Design the last segment of a robot finger. Each hand has four, so 1,600 are needed a year.

Origin on the end joint's axis, in the finger's middle plane; x toward the object, z toward the tip.
- The segment before it ends in a tongue 9.8 mm wide, rounded by 2.9 mm about the axis, with bushes for a 2.5 mm pin that must turn with your part.
- A coupling link, 3.04 mm thick, curls your part by about 31°. It takes a 2.5 mm pin at x = 7, z = 2.5.
- A spring's straight leg, 0.6 mm wire, lies at x = -2, y = 1.25, and reaches to z = 6.
- A rubber pad 1 mm thick covers the gripping side and the end, flush with the rest.
- The tip presses with 12 N at z = 18, and with 25 N when the drive stalls.
- Width up to 18 mm, length up to 30 mm beyond the axis. Keep it light.

At stall, 25 N × 18 mm turns the tip about its joint, and the link holds it on an arm of at least 6.3 mm, so the link pulls with up to 71 N. With the tip's own 25 N, the joint's pin bears 96 N at most, so each cheek sees up to 48 N on 2 mm of pin: 48 / (2.5 × 2) = 9.6 MPa. Plain 6061 is enough, milled from both sides and, for the fork and the link's slot, from the root.

Both pins are pressed into bores of 2.48 mm, so that they turn with the tip and wear only in the bushes and the link. The fork is 10 mm wide for the 9.8 mm tongue and reaches 3.3 mm past the axis, 0.4 clear of the tongue's end. A narrower slot of 3.3 mm takes the link. No cutter can leave the fork's two upright corners at x = 4.8 sharp, and a round of 1 mm would foul the tongue at full curl. So a 2 mm cutter runs 1 mm into each cheek there; 2 mm of cheek is left.

The body is 16 mm wide and ends 26.2 mm out, rounded like a human tip. The front is sunk 1 mm for the pad.

A 5.5 mm hole drilled from the root saves about 0.8 g. It stops at z = 16, because the front curves in beyond that, and leaves 0.8 mm of metal under the pad. Going on to z = 17 would save another 0.06 g, but leave only 0.4 mm, right beside the point that presses. A second hole, 1.6 mm, takes the spring's leg.

CAD program (build123d, mm):

```python
"""Fingertip."""

import cmath
import math
from bisect import bisect
from functools import cache
from itertools import accumulate
from build123d import *

PALM = [(77, -30.3, 30.3, 30.3, 0, 2, 2, 0), (86, -30.3, 30.3, 30.3, 0, 2, 2, 0), (93, -29, 27.5, 31.3, 3, 2.3, 2, 2),
        (101, -28.5, 24.5, 33.5, 3.5, 2.7, 2, 8), (112, -28.5, 22.5, 36.3, 4.5, 3, 2, 16), (132, -28.5, 21, 39.7, 8.5, 3.1, 2, 25),
        (152, -28.5, 19.5, 40.3, 11.5, 3, 2, 28), (168, -27.5, 18.5, 40, 12.5, 3, 2, 30), (180, -24, 17.6, 39.7, 12.5, 3.1, 2, 31.5),
        (190, -18.5, 17.2, 39.7, 12.5, 3.4, 2, 31.5), (202, -9, 17.2, 39.5, 12.5, 4, 2, 31.5)]
SWELLS = [(3.5, -6, 108, 15, 17), (-1.2, 2, 146, 9, 20), (1.5, 20, 112, 12, 17)]  # ball of the thumb, hollow, heel: height, y, z, half width, half length
PAD_SUNK, PAD_PROUD = 0.6, 0.5
GRAIN_FROM, GRAIN_PITCH, GRAIN_SLANT, GRAIN_DEEP, GRAIN_COUNT = 104, 2, 30, 0.25, 42  # the fine ribs across the palm's pad
HALF, BACK, FRONT = 8, -8, 7
TIP_CRANK = (7, 2.5)
TIP_TURNS = 4
TIP_PITCH = 0.62
TIP_LEG = 6
TIP_SPLAY = 17
LEG_SEAT = -2.3
SLOT = 1.65
TONGUE = 4.9
PIN = 2.5
PIN_SEAT = PIN - 0.02
EYE = 2.5
LEAD_IN = 0.3
TIP_HOLLOW = 5.5
SKIN = 1
TIP = [(-4, -4.8, 10, 8, 2, 3.2, 3.2, 0), (5, -5, 10, 8, 2, 3.2, 3.2, 0), (12, -5, 8.6, 7.8, 1, 2.7, 2.7, 0), (19, -4.8, 5.8, 7, -0.5, 2.4, 2.4, 0),
       (23.5, -4.3, 2.4, 5.2, -1.5, 2.2, 2.2, 0), (25.6, -3.3, -0.2, 2.8, -1.9, 2, 2, 0), (26.2, -2.4, -1.4, 0.9, -1.9, 2, 2, 0)]
THUMB_HALF = 8.4
ROOT_PAD_SUNK = 0.35
ROOT_PAD_PROUD = 0.45
ROOT = [(-8, -6, 12.5, 9.8, 3, 3.5, 3.5, 0), (2, -10.6, 15.9, 10.4, 2.5, 3.1, 3.2, 0), (9, -11.7, 16.7, 10.6, 2.5, 2.8, 3, 0),
        (24, -12, 16.8, 10.7, 2.5, 2.6, 2.9, 0), (42, -11.8, 16.7, 10.5, 2, 3.3, 3, 0), (53, -10.4, 14, 10, 1, 4.6, 3, 0), (63, -6.2, 10, 8.5, 1, 3.6, 3, 0)]
THUMB_TIP = [(-4, -3, 13, 8.4, 4.9, 3.4, 3.2, 0), (6, -3, 13.4, 8.4, 4.9, 3.2, 3, 0), (13, -2.9, 12, 8.1, 3.9, 2.6, 2.5, 0), (19.5, -3, 8.8, 7.1, 2.4, 2.3, 2.3, 0),
             (24, -2.6, 5.4, 5.2, 1.1, 2.1, 2.1, 0), (26.4, -1.4, 2.4, 2.7, 0.4, 2, 2, 0), (27, -0.2, 1, 0.9, 0.4, 2, 2, 0)]
CUT, KEEP = Mode.SUBTRACT, Mode.INTERSECT


def outline(*corners):
    """A face inside a band drawn anticlockwise round corners (u, v) and circles (u, v, radius); a negative radius is a hollow."""
    stops = [(complex(c[0], c[1]), c[2] if len(c) > 2 else 0) for c in corners]
    runs, edges = [], []
    for (a, ra), (b, rb) in zip(stops, stops[1:] + stops[:1]):
        out = -1j * (b - a) / abs(b - a) * cmath.exp(1j * math.asin((ra - rb) / abs(b - a)))
        runs.append((a + ra * out, b + rb * out, out))
    for (centre, r), before, after in zip(stops, runs[-1:] + runs, runs):
        if r:
            turn = math.copysign(math.copysign(1, r) * cmath.phase(after[2] / before[2]) % math.tau, r)
            edges.append(Edge.make_three_point_arc(*[(p.real, p.imag) for p in (before[1], centre + r * before[2] * cmath.exp(0.5j * turn), after[0])]))
        edges.append(Edge.make_line(*[(p.real, p.imag) for p in after[:2]]))
    return Face(Wire(edges))


def oblong(u0, u1, v0, v1, r=0, r1=None):
    """A rectangle with corners of radius r; r1 if those at u1 differ."""
    r1 = r if r1 is None else r1
    return outline((u0 + r, v0 + r, r), (u1 - r1, v0 + r1, r1), (u1 - r1, v1 - r1, r1), (u0 + r, v1 - r, r))


def disc(at, d):
    return Face(Wire.make_circle(d / 2)).moved(Pos(*at))


def slab(face, axis, start, end, mode=Mode.ADD):
    """Extrudes a face along an axis. The face is drawn in (y, z) for x, (x, z) for y and (x, y) for z."""
    plane, way = {"x": (Plane.YZ.offset(start), (1, 0, 0)), "y": (Plane.XZ.offset(-start), (0, 1, 0)), "z": (Plane.XY.offset(start), (0, 0, 1))}[axis]
    return extrude(face.moved(plane.location), amount=end - start, dir=way, mode=mode)


def turned(profile, at=(0, 0, 0), way=(0, 0, 1), mode=Mode.ADD):
    """Revolves corners (radius, distance along the way) about a line."""
    plane = Plane(at, z_dir=way)
    face = Face(Wire.make_polygon([plane.from_local_coords((r, 0, h)) for r, h in profile]))
    return revolve(face, Axis(at, way), mode=mode)


def lead_in(at, way, d):
    """Chamfers the mouth of a bore that goes in at a point."""
    turned([(0, 0), (d / 2 + LEAD_IN, 0), (d / 2 - LEAD_IN, 2 * LEAD_IN), (0, 2 * LEAD_IN)], at, way, CUT)


def even(rows, count):
    """Rows at even steps, on curves that pass through the given ones and never overshoot them."""
    steps = [math.hypot(b[0] - a[0], max(abs(v - u) for u, v in zip(a[1:4], b[1:4]))) for a, b in zip(rows, rows[1:])]
    rates = [[(v - u) / h for u, v in zip(a, b)] for a, b, h in zip(rows, rows[1:], steps)]
    slopes = [rates[0], *([2 * p * q / (p + q) if p * q > 0 else 0 for p, q in zip(a, b)] for a, b in zip(rates, rates[1:])), rates[-1]]
    for i in range(count):
        s, k = i * sum(steps) / (count - 1), 0
        while k < len(steps) - 1 and s > steps[k]:
            s, k = s - steps[k], k + 1
        t, h = s / steps[k], steps[k]
        yield [(1 + 2 * t) * (1 - t) ** 2 * a + t * (1 - t) ** 2 * h * p + t * t * (3 - 2 * t) * b + t * t * (t - 1) * h * q
               for a, b, p, q in zip(rows[k], rows[k + 1], slopes[k], slopes[k + 1])]


def swell(swells, y, z):
    return sum(h * math.exp(-((y - at_y) / wide) ** 2 - ((z - at_z) / high) ** 4) for h, at_y, at_z, wide, high in swells)


def girth(row, swells, count):
    """Evenly spaced points round one row of a sculpted body."""
    z, back, front, half, mid, full_back, full_front, flat = row
    turns = [k * math.pi / 120 for k in range(61)]
    side = [(mid + (back - mid) * abs(math.cos(t)) ** (2 / full_back), -half * math.sin(t) ** (2 / full_back)) for t in turns]
    side += [(mid + (front - mid) * math.sin(t) ** (2 / full_front), -flat - (half - flat) * abs(math.cos(t)) ** (2 / full_front)) for t in turns[1:]]
    side += [(front, -flat * (1 - k / 20)) for k in range(1, 21)]
    fine = []
    for x, y in side + [(x, -y) for x, y in side[-2::-1]]:
        fine.append(Vector(x + swell(swells, y, z) * max(0, (x - mid) / (front - mid)), y, z))
    run = [0, *accumulate((b - a).length for a, b in zip(fine, fine[1:]))]
    spots = [run[-1] * ((k + 3) % count) / count for k in range(count)]
    return [fine[i] + (fine[i + 1] - fine[i]) * ((s - run[i]) / (run[i + 1] - run[i])) for s in spots for i in [bisect(run, s) - 1]]


def sculpted(rows, inset=0, swells=(), around=24, along=14):
    """A smooth body along z through rows; with inset, the body that lies so far under its surface."""
    grid, wires = [girth(row, swells, around) for row in even(rows, along)], []
    for j, ring in enumerate(grid):
        points = []
        for i, point in enumerate(ring):
            normal = (ring[(i + 1) % around] - ring[i - 1]).cross(grid[min(j + 1, along - 1)][i] - grid[max(j - 1, 0)][i]).normalized()
            level = Vector(normal.X, normal.Y, 0)
            points.append(point - level * (inset / level.length ** 2))
        wires.append(Wire([Edge.make_spline(points, periodic=True, parameters=list(range(around + 1)))]))
    return Solid.make_loft(wires)


def under_pad(rows):
    """A fingertip's rows, less the thickness of its pad."""
    thin = [SKIN * min(1, row[3] / 4.5) for row in rows]
    return [(z - SKIN * max(z / rows[-1][0], 0) ** 3, back + t, front - t, half - t, *rest) for (z, back, front, half, *rest), t in zip(rows, thin)]


@cache
def palm(inset=0):
    return sculpted(PALM, inset, SWELLS, around=64, along=22)


def palm_pad_outline():
    return outline((-19, 146, 12), (-8, 120.5, -14), (17, 110, 10), (20, 124, 10), (21, 162, 9), (-9.5, 172, 8), (-22.5, 164, 8))


def grained_palm():
    """A slab whose front follows the palm's, and is rippled by fine slanting ribs: a section lies on each crest and in each trough."""
    rows, sections = [row for row in even(PALM, 400) if row[0] > 100], []
    for k in range(2 * GRAIN_COUNT):
        points = []
        for y in range(-32, 33, 4):
            z = GRAIN_FROM + k * GRAIN_PITCH / 2 - y * math.tan(math.radians(GRAIN_SLANT))
            _, _, front, half, mid, _, full, level = min(rows, key=lambda row: abs(row[0] - z))
            share = (1 - (max(abs(y) - level, 0) / (half - level)) ** full) ** (1 / full)
            points.append(Vector(mid + share * (front - mid + swell(SWELLS, y, z)) + PAD_PROUD + GRAIN_DEEP * (0.5 - k % 2), y, z))
        corners = [points[-1], *[Vector(0, end.Y, end.Z) for end in (points[-1], points[0])], points[0]]
        sections.append(Wire([Edge.make_spline(points, parameters=list(range(len(points)))), *[Edge.make_line(a, b) for a, b in zip(corners, corners[1:])]]))
    return Solid.make_loft(sections)


def pad_bodies(name):
    """A pad is what its zone holds between two bodies: the zone, the outer body, the inner one."""
    if name == "palm":
        return slab(palm_pad_outline(), "x", 10, 40, Mode.PRIVATE), grained_palm(), palm(PAD_SUNK)
    profile, body = {
        "first": (outline((1.8, 14.3, 1.3), (20, 13), (20, 23.8), (6, 23.8), (1.8, 24.3, 1.3)), first_body),
        "middle": (outline((2.3, 7.5, 1.3), (6, 7.6), (20, 7.6), (20, 16.6), (4, 16.6), (1, 18.1)), middle_body),
        "tip": (outline((8, 5.2), (20, 5.2), (20, 32), (-3.5, 32), (5.6, 11.8, 2.5)), lambda inset: sculpted(under_pad(TIP) if inset else TIP)),
        "thumb root": (outline((7.5, 9.5, 6), (30, 3.5), (30, 41), (8.5, 32, 9)), lambda inset: sculpted(ROOT, ROOT_PAD_SUNK if inset else -ROOT_PAD_PROUD)),
        "thumb middle": (oblong(4.2, 24, 11.2, 22.8, 1.3, 0), thumb_middle_body),
        "thumb tip": (outline((10.4, 6), (24, 6), (24, 33), (-1.2, 33), (6.2, 11.8, 2.5)), lambda inset: sculpted(under_pad(THUMB_TIP) if inset else THUMB_TIP)),
    }[name]
    return slab(profile, "y", -16, 16, Mode.PRIVATE), body(0), body(SKIN)


def pad_recess(name):
    zone, _, inner = pad_bodies(name)
    add(zone.cut(inner), mode=CUT)


def first_body(inset=0):
    return slab(oblong(BACK + inset, FRONT - inset, inset - HALF, HALF - inset, 5 - inset, 4 - inset), "z", -6, 38, Mode.PRIVATE)


def tapered(z0, back0, z1, back1, front, half, inset):
    """A bar of rounded section whose back falls toward its end."""
    return Solid.make_loft([oblong(back + inset, front - inset, inset - half, half - inset, 5 - inset, 4 - inset).outer_wire().moved(Pos(0, 0, z))
                            for z, back in ((z0, back0), (z1, back1))], ruled=True)


def middle_body(inset=0):
    return tapered(-5, -8.8, 27, -6.6, FRONT, HALF, inset)


def cross_bore(at, d, mouth=None):
    """A bore along y; with a lead-in on each side, if its mouths lie on flat faces so far from the middle."""
    slab(disc(at, d), "y", -12, 12, CUT)
    for side in (-1, 1) if mouth else ():
        lead_in((at[0], side * mouth, at[1]), (0, -side, 0), d)


TIP_RISE = TIP_PITCH * (TIP_TURNS + TIP_SPLAY / 360)
LEG_HOLE = 1.6


def thumb_middle_body(inset=0):
    return tapered(-2, -4.4, 40, -3.6, 12.2, THUMB_HALF, inset)


with BuildPart() as tip:
    add(sculpted(TIP))
    slab(outline((0, 0, 3.3), (*TIP_CRANK, EYE), (12, 6), (12, 30), (-8, 30), (-8, 0.4), (-3.6, 0.4)), "y", -9, 9, KEEP)
    slab(oblong(-10, 3.8, -6, 3.3), "y", -TONGUE - 0.1, TONGUE + 0.1, CUT)
    slab(outline((3.8, -TONGUE - 0.1, 1), (3.8, TONGUE + 0.1, 1)), "z", -6, 3.3, CUT)  # the fork's front, where a 2 mm cutter runs on into each cheek
    slab(oblong(3, 12, -6, 5.2), "y", -SLOT, SLOT, CUT)
    slab(disc((LEG_SEAT + LEG_HOLE / 2, TIP_RISE / 2), LEG_HOLE), "z", 0, TIP_LEG + 1, CUT)  # for the spring's leg
    slab(disc((2.5, 0), TIP_HOLLOW), "z", -3, 16, CUT)  # leaves 0.8 under the pad
    pad_recess("tip")
    cross_bore((0, 0), PIN_SEAT)
    cross_bore(TIP_CRANK, PIN_SEAT)

result = tip.part
```
